Three welding tables have frames of welded steel tube. This part is the cross member that joins the front of a frame to its back.

1. It fits between two upright or level members of 80 mm square tube whose facing sides are 590 mm apart. It joins both rigidly.
2. Three sit at the top of each frame, flush with the 80 mm members, and a 10 mm steel top is welded on them. Three more sit lower down and carry a 4 mm shelf in the same way.
3. Worst load: a 300 kg fixture standing over the middle of one member.
4. The top should not sag by more than a few tenths of a millimetre here.
5. Welding current passes through the frame, and spatter falls on it.
6. Six per table, three tables per cell, 200 cells: 3,600 a year.

At 3,600 a year the best part is one saw cut with no further work, so this is a plain length of square tube, 590 mm long, with square ends.

I take the neighbours' 80 mm size with a 3 mm wall. Its top and bottom then lie flush with theirs, so the table plate rests on every member without packing, and one tube size serves rails and legs.

For 300 kg at mid-span, taken as simply supported, the moment is 2,943 N × 590 / 4 = 434 N m. The stress is about 20 MPa and the sag 0.07 mm. A 40 mm tube of the same wall would carry it at about 93 MPa, but would sag roughly 0.6 mm, more than the top may.

S235 welds without preparation and conducts the return current. The rail is painted with the finished frame.

The model, in CadQuery:

```python
"""Table short rail."""

import cadquery as cq

LEG = (80, 3)  # square tube: size and wall
LEG_V = (48, 718)

size, wall = LEG
length = LEG_V[1] - LEG_V[0] - LEG[0]

outer = cq.Workplane("XY").rect(size, size).extrude(length).edges("|Z").fillet(2 * wall)
bore = (
    cq.Workplane("XY")
    .rect(size - 2 * wall, size - 2 * wall)
    .extrude(length)
    .edges("|Z")
    .fillet(wall)
)

result = outer.cut(bore)
```
